The stirrer shaft of a cooking pot rises through a tube in the pot's middle and needs a housing for its bearings. Food may spill down from above.

Datum: top of the mounting plate, on the shaft's axis, z up, mm. The plate has an 18 hole and three holes for M3 countersunk screws on a 36 circle, from below. A hob around it leaves 46 across up to z 11; then a glass plate with a 29 hole lies from z 11 to 15. Above that the pot's tube narrows from 31.6 across at z 15 to 29.4 at z 79.

Inside go two 608 bearings (8 × 22 × 7), one near the plate and one with its top at z 40, and above them a shaft seal 8 × 22 × 7. A belt pulls the shaft sideways with up to 160 N, 11 below the plate's top. A jammed blade adds about 40 N. Up to 200 °C nearby; 2,000 a year.

Two bearings on one axis under a sideways belt pull ask for one stiff body, bored in a single chucking. I turn it from 303 stainless, which cuts freely and stands spilled food.

The glass plate's 29 hole limits the body to 28. With 22.02 seats that leaves walls of 3. The bearings are held with retaining compound, so the seats need no press fit that would squeeze them.

A web 3 thick with an 18 throat closes the lower bore at z 40. The upper bearing stops against it from below, and the seal sits above it in its own seat, so spills meet the seal first. The whole is 51 high and stays inside the pot's tube.

The foot is a flange 44 across, inside the hob's 46, and 6 thick for the three tapped M3 holes. Edges at the seats have a 0.5 lead-in.

CAD program (FreeCAD, mm):

```python
"""Sleeve."""

import math
import FreeCAD as App
import Part
from FreeCAD import Vector

BEARING_D = 22
BEARING_SPAN = 40
SEAT_D = BEARING_D + 0.02
SLEEVE_D, SLEEVE_H, SLEEVE_FLANGE, SLEEVE_FLANGE_T, SLEEVE_WEB, SLEEVE_THROAT, SLEEVE_PCD = 28, 51, 44, 6, 3, 18, 36


def bore(shape, places, z0, z1, d):
    return shape.cut([Part.makeCylinder(d / 2, abs(z1 - z0), Vector(x, y, min(z0, z1))) for x, y in places])


def polar(r, angle, about=(0, 0)):
    return about[0] + r * math.cos(math.radians(angle)), about[1] + r * math.sin(math.radians(angle))


SLEEVE_HOLES = [polar(SLEEVE_PCD / 2, a) for a in (30, 150, 270)]


def turned(*points):
    """Makes a solid of revolution about z from its (radius, height) outline."""
    outline = Part.makePolygon([Vector(x, 0, z) for x, z in points + points[:1]])
    return Part.Face(outline).revolve(Vector(0, 0, 0), Vector(0, 0, 1), 360)


LEAD_IN = 0.5

c, seat_r, r, flange, throat = LEAD_IN, SEAT_D / 2, SLEEVE_D / 2, SLEEVE_FLANGE / 2, SLEEVE_THROAT / 2
seal = BEARING_SPAN + SLEEVE_WEB
sleeve = turned(
    (seat_r + c, 0), (flange - c, 0), (flange, c), (flange, SLEEVE_FLANGE_T), (r, SLEEVE_FLANGE_T), (r, SLEEVE_H - c), (r - c, SLEEVE_H),
    (seat_r + c, SLEEVE_H), (seat_r, SLEEVE_H - c), (seat_r, seal), (throat, seal), (throat, BEARING_SPAN), (seat_r, BEARING_SPAN), (seat_r, c),
)
sleeve = bore(sleeve, SLEEVE_HOLES, 0, SLEEVE_FLANGE_T, 3)

result = sleeve
Part.show(result)
```
